A 4 kg battery pack, 140 mm wide with edges rounded by 4 mm, slides forward into a sleeve and has to be kept there by one piece that staff can take off with a screwdriver. Measured from the middle of the pack's lower rear edge, M4 threads sit at x = ±84 and 17.5 mm up, in two ears that are flush with the pack's rear face, while its socket and fuse begin 33 mm up and must stay free. A foam pad at the far end, 56 x 26 mm and 6 mm thick, pushes the pack back until it is squeezed by 2 mm, and a hard stop in reverse adds about 12 N; 3,000 sets a year, indoors.

Ears and pack end in one plane, so the strap can be a flat strip without a single bend. It is laser-cut from DC01, tumbled so that no sharp edge meets a hand or a cable, and zinc-plated.

It is 184 mm long and 20 high. Centred on the screws, its top edge lies 27.5 mm up, about 5 mm below the socket, so the plug can be pulled before or after the strap.

The pack bears on it close to the ears, 18 mm from each screw. At 2 mm thick, 12 N gives only 6 x 18 / 13.3 = 8 MPa. The foam's push comes on top: a soft foam squeezed by a third presses with about 0.035 MPa, so the pad adds 56 x 26 x 0.035 = 51 N. Together they give 31.5 x 18 / 13.3 = 43 MPa, still far below the 140 MPa from which DC01 may yield. Two 4.5 mm holes take the M4 screws with some play, and the ends are rounded by 4 mm. Drawing the screws down squeezes the foam by itself, since the strip stops against the ears.

The model, in build123d:

```python
"""Battery strap. z is up and +y points into the sleeve; the middle of the pack's lower rear edge lies at (0, -196, 40.5)."""

from build123d import *

SIDES = {"left": -1, "right": 1}
BATTERY = (140, 260, 58)
BATTERY_Y = -66
BATTERY_REAR = BATTERY_Y - BATTERY[1] / 2
BOX_SCREWS = [(84, BATTERY_Y + y) for y in (-95, 95)]
STRAP_T = 2
STRAP_H = 20
STRAP_Z = 58


def both(points):
    return [(side * x, y) for side in SIDES.values() for x, y in points]


STRAP = Plane.XZ.offset(-BATTERY_REAR)
STRAP_SCREWS = both([(BOX_SCREWS[0][0], STRAP_Z)])


def holes(sizes):
    """Round faces for {diameter: [(u, v), ...]}."""
    return [Face(Wire.make_circle(d / 2, Plane((u, v, 0)))) for d, points in sizes.items() for u, v in points]


with BuildPart() as strap:
    with BuildSketch(STRAP):
        with Locations((0, STRAP_Z)):
            RectangleRounded(2 * (STRAP_SCREWS[1][0] + 8), STRAP_H, 4)
        add(holes({4.5: STRAP_SCREWS}), mode=Mode.SUBTRACT)
    extrude(amount=STRAP_T)

result = strap.part
```
